Under the foot of a pool cleaner goes a sole that slides on vinyl liners and rough concrete, lets water and dirt in to the middle, and carries a turning skirt. The customer fits it by hand, without tools. With heights from the floor, the foot is a ring 135 mm across whose underside is at 14 mm; a bead of 137.2 mm runs round it at 15.5 to 16.1 mm, and a flange closes the space above at 18.5 mm. The skirt, of soft TPU (80 Shore A), has a 141.7 mm hole, and its edge fills the height from 12.5 to 17.9 mm. Suction presses the sole down with about 25 N in chlorinated water. The maker needs 30,000 a year.

Polyether TPU of 55 Shore D suits both tasks: it wears well and is kind to a liner, yet it stretches enough to snap. A polyester grade would break down in the water. To pass the foot's bead, the barrel must grow by 2.1 mm on 135, which is 1.6 per cent. The skirt is already round the barrel by then and leaves it only 1.2 mm to grow, so the skirt's soft edge must stretch by the other 0.9 mm, or 0.6 per cent. The force this takes by hand is to be tested, with the skirt in place.

The barrel is 140.5 mm outside, so the skirt runs on it with 0.6 mm all round. A flange of 160 mm carries the skirt from below, with its shelf at 12.25 mm.

What remains under the flange is 9.75 mm, and all of it is left open for water. Twelve runners, 4 mm wide and 32 mm long, stand radially and leave gates about 21 mm wide at their inner ends, round a 92 mm mouth. No rim crosses them, but thicker debris can't pass.

In the mould, the sole's half lifts off and a sleeve draws back from the barrel, which can then spread as it is pushed off the core's bead.

CAD program (CadQuery, mm):

```python
"""Foot pad. Snaps over the round foot. Its barrel carries the skirt, and water and dirt pass between the runners of its sole, at their full height."""

import cadquery as cq

DRAFT = 1
PLAY = 0.25
LEAD_IN = 0.5
OCTAGON_Z = 18.5
FOOT_D, FOOT_Z, FOOT_BEAD, FOOT_BEAD_Z = 135, 14, 1.1, 16.5
SKIRT_HUB_Z = 12.5
PAD_WALL, PAD_FLANGE_D, MOUTH_D, RUNNERS, RUNNER_T = 2.5, 160, 92, 12, 4
PAD_D = FOOT_D + 2 * (PLAY + PAD_WALL)

bore, barrel, rim, mouth = FOOT_D / 2 + 0.05, PAD_D / 2, PAD_FLANGE_D / 2, MOUTH_D / 2
top, shelf, under = OCTAGON_Z - PLAY, SKIRT_HUB_Z - PLAY, SKIRT_HUB_Z - PAD_WALL - PLAY
pad = (
    cq.Workplane("XZ")
    .polyline([
        (mouth, under), (rim - 0.1, under), (rim, shelf), (barrel, shelf), (barrel - 0.1, top - LEAD_IN),
        (barrel - 0.1 - LEAD_IN, top), (bore + LEAD_IN, top), (bore, top - LEAD_IN), (bore, FOOT_BEAD_Z),
        (bore + FOOT_BEAD, FOOT_BEAD_Z - 0.4), (bore + FOOT_BEAD, FOOT_BEAD_Z - 1),
        (bore, FOOT_Z), (bore - PAD_WALL, FOOT_Z), (bore - PAD_WALL - 0.2, SKIRT_HUB_Z), (mouth, SKIRT_HUB_Z),
    ])
    .close()
    .revolve(360, (0, 0, 0), (0, 1, 0))
)
runners = (
    cq.Workplane("XY", origin=(0, 0, under))
    .polarArray((mouth + rim) / 2, 0, 360, RUNNERS)
    .slot2D(rim - mouth - 2, RUNNER_T)
    .extrude(-under, taper=DRAFT)
)

result = pad.union(runners)
```
